Four of these hold the deck of a tray-carrying robot above its floor plate, 3,200 a year. The plate's upper face and the deck's lower face are 180 mm apart, and both have holes for an M6 screw on the post's axis. Each post carries up to 600 N in compression, 210 N in tension when someone pushes the robot's head, and 35 N sideways at the deck. A battery slides past 13 mm from the axis of the rear pair. The upper screw is driven from above when the post can no longer be reached by hand, but the lower one is tightened with the plate still open.

Round bar gives the same stiffness in every direction and needs no turning to position. I take 20 mm 6061 bright bar, which leaves 3 mm beside the battery. It is faced to 180 mm and tapped M6 at both ends.

The side load governs. Held square at both ends, the post bends with 35 N × 90 mm = 3,150 N mm, about 4 MPa on 785 mm³. The deck moves some 0.03 mm. A 10 mm bar would move 16 times as far, and the tall load above would magnify it.

The threads are 17 mm deep, nearly three diameters, because they work in aluminium and take the pull.

A 4 mm cross hole at mid-length takes a bar that holds the post while its lower screw is tightened. Bending from the side load is zero there, so the hole costs no strength.

The model, in build123d:

```python
"""Deck post."""

from build123d import *

PITCH = {2: 0.4, 3: 0.5, 4: 0.7, 5: 0.8, 6: 1, 10: 1.5}
EDGE_BREAK = 0.5
WALL = 2.5
RIM_Z = 187
SHELL_WELL = 5.5  # the shell's screws are sunk under the base top
TOP_Z = RIM_Z - WALL
POST_TOP_Z = TOP_Z - SHELL_WELL
DECK_TOP_Z = 276
DECK_T, FOOT_T = 6, 8
FOOT_Z = DECK_TOP_Z - FOOT_T
DECK_PLATE_Z = FOOT_Z - DECK_T
PLATE_Z = 78
PLATE_T = 4
FLOOR_Z = PLATE_Z + PLATE_T
DECK_POST_D = 20
SHELL_POST_D, TOMMY_D = 10, 4  # a bar through its cross hole holds a post while it is screwed down
UP, DOWN = (Align.CENTER, Align.CENTER, Align.MIN), (Align.CENTER, Align.CENTER, Align.MAX)


def holes(places, d, depth=None):
    """Holes along -z of each place; through all if no depth is given."""
    with Locations(*places):
        if depth:
            Cylinder(d / 2, depth, align=DOWN, mode=Mode.SUBTRACT)
        else:
            Hole(d / 2)


def facing(at, way):
    """A place whose z points that way."""
    return Plane(at, z_dir=way).location


POST_THREAD = {4: 12, 6: 17}  # full thread in the end of a post
POSTS = {"deck": (DECK_POST_D, DECK_PLATE_Z - FLOOR_Z, 6), "shell": (SHELL_POST_D, POST_TOP_Z - FLOOR_Z, 4)}  # diameter, length, thread


def tommy_hole(kind):
    d, length, _ = POSTS[kind]
    return facing((0, d / 2, length / 2), (0, 1, 0))


def blind_threads(places, thread, depth):
    holes(places, thread, depth)
    holes(places, thread - PITCH[thread], depth + 3 * PITCH[thread])


kind = "deck"

d, length, thread = POSTS[kind]
with BuildPart() as part:
    Cylinder(d / 2, length, align=UP)
    chamfer(part.edges().filter_by(GeomType.CIRCLE), EDGE_BREAK)
    blind_threads([Pos(0, 0, length), Rot(180, 0, 0)], thread, POST_THREAD[thread])
    holes([tommy_hole(kind)], TOMMY_D)

result = part.part
```
